This fixed ring gear is what an inspection arm's turret drives itself round on, and it also houses the turret's bearing. From the base plate's top as zero: the plate has a 136 mm bore, six M5 threads at 77.5 mm radius from 0°, and a 6 mm dowel at 210°; a crossed roller ring, 140 mm outside and 16 mm wide, needs a shoulder of 129 mm bore and must end at 22.1 mm, under a clamp ring held by the same M5 screws; a loose stop ring, 4 mm thick with a 168.5 mm bore, swings on the plate round the gear's foot. A bronze pinion of 18 teeth, module 1.5, is lowered into mesh 108 mm from the axis, its teeth between 9.5 and 23.5 mm with a 1.5 mm lead-in at their lower end, and passes 60 N m to the turret, while the bearing brings 95 N m of tilt; two gears a year are needed, for a greased space sealed against splashes.

The centre distance fixes the tooth count: 2 × 108/1.5 − 18 = 126. At 60 N m the teeth carry 60/0.0945 = 635 N; 9.5 mm of the 12 mm face meets the pinion at full tooth height. Stainless 304 resists damp and runs well against bronze.

The ring is turned first, then hobbed. Under the teeth the body drops to 180 mm, below the 185.25 mm root, so the hob runs out freely. The upper tooth edges have a 1.5 mm lead-in, because the pinion arrives from above.

The bearing seat starts at 6.1 mm and is 15.9 mm deep. The roller ring therefore stands 0.1 mm proud, and the clamp ring grips it, not the gear.

The foot is 168 mm across and 4.3 mm high, which lets the 4 mm stop ring turn and keeps it from lifting. A 135.8 mm spigot reaches 3 mm into the plate's bore, and a reamed hole takes the dowel. Between screw holes and bearing seat 4.75 mm of wall remains.

The part in CadQuery (millimetres):

```python
"""Index gear."""

import math
import cadquery as cq

plate_t = 12
plate_z = 158
plate_bore = 136
plate_top = plate_z + plate_t
ring_t = 4
module = 1.5
gear_teeth = 126
backlash = 0.03
tooth_lead_in = 1.5
dowel_lead_in = 0.5
gear_h, gear_face, gear_bolt_r, gear_foot = 22, 12, 77.5, 168
roller_d = 140
roller_w = 16
roller_shoulders = (110, 129)
nip = 0.1  # the roller ring stands so far out of its seat, so that the clamp ring bears on it
roller_z = plate_top + gear_h - roller_w + nip
CLEARANCE = {3: 3.4, 4: 4.5, 5: 5.5, 6: 6.6, 8: 9, 10: 11, 12: 13}


def polar(r, angle):
    return (r * math.cos(math.radians(angle)), r * math.sin(math.radians(angle)))


def half_section(outside, inside):
    """Half of a turned piece. Both sides run upward through (diameter, z, chamfer); the last may be left off."""
    corners = outside + inside[::-1]
    points = []
    for k, (d, z, *edge) in enumerate(corners):
        x = d / 2
        if not edge:
            points.append((x, z))
            continue
        for other in (corners[k - 1], corners[(k + 1) % len(corners)]):
            dx, dz = other[0] / 2 - x, other[1] - z
            t = edge[0] / math.hypot(dx, dz)
            points.append((x + t * dx, z + t * dz))
    return cq.Workplane("XZ").polyline(points).close()


def tooth_gaps(teeth, z, height):
    """The gaps of an involute gear of 20 degrees, with a tooth on +x."""
    pitch_r, pressure = module * teeth / 2, math.radians(20)
    base, root, tip = pitch_r * math.cos(pressure), pitch_r - 1.25 * module, pitch_r + 1.2 * module

    def half_gap(r):
        roll = math.acos(base / r)
        return math.degrees(math.pi / teeth / 2 + backlash / pitch_r / 2 - (math.tan(pressure) - pressure) + math.tan(roll) - roll)

    radii = [root + (tip - root) * k / 5 for k in range(6)]
    left, right = [[polar(r, side * half_gap(r)) for r in radii] for side in (1, -1)]
    gap = (
        cq.Workplane("XY", origin=(0, 0, z))
        .spline(left)
        .threePointArc((tip, 0), right[-1])
        .spline(right[::-1])
        .threePointArc((root, 0), left[0])
        .close()
        .extrude(height)
        .val()
    )
    return cq.Workplane("XY").polarArray(0, 180 / teeth, 360, teeth).eachpoint(lambda loc: gap.moved(loc))


gear_dowel = polar(gear_bolt_r, 210)
gear_dowel_d = 6.02
gear_tip, gear_step = module * (gear_teeth + 2), ring_t + 0.3
gear_section = (
    [(plate_bore - 0.2, -3, 0.5), (plate_bore - 0.2, 0), (gear_foot, 0, 0.3), (gear_foot, gear_step), (180, gear_step, 0.3), (180, gear_h - gear_face),
     (gear_tip, gear_h - gear_face), (gear_tip, gear_h, tooth_lead_in)],
    [(roller_shoulders[1], -3, 0.5), (roller_shoulders[1], roller_z - plate_top), (roller_d, roller_z - plate_top), (roller_d, gear_h, 0.5)])

gear = half_section(*gear_section).revolve(360, (0, 0, 0), (0, 1, 0))
gear = gear.cut(tooth_gaps(gear_teeth, gear_h - gear_face, gear_face))
gear = gear.cut(
    cq.Workplane("XY").polarArray(gear_bolt_r, 0, 360, 6).circle(CLEARANCE[5] / 2).extrude(gear_h)
)

# the dowel hole is reamed from below
underside = cq.Plane(origin=(*gear_dowel, 0), xDir=(1, 0, 0), normal=(0, 0, -1))
gear = (
    gear.copyWorkplane(cq.Workplane(underside))
    .pushPoints([(0, 0)])
    .cskHole(gear_dowel_d, gear_dowel_d + 2 * dowel_lead_in, 90)
)

result = gear
```
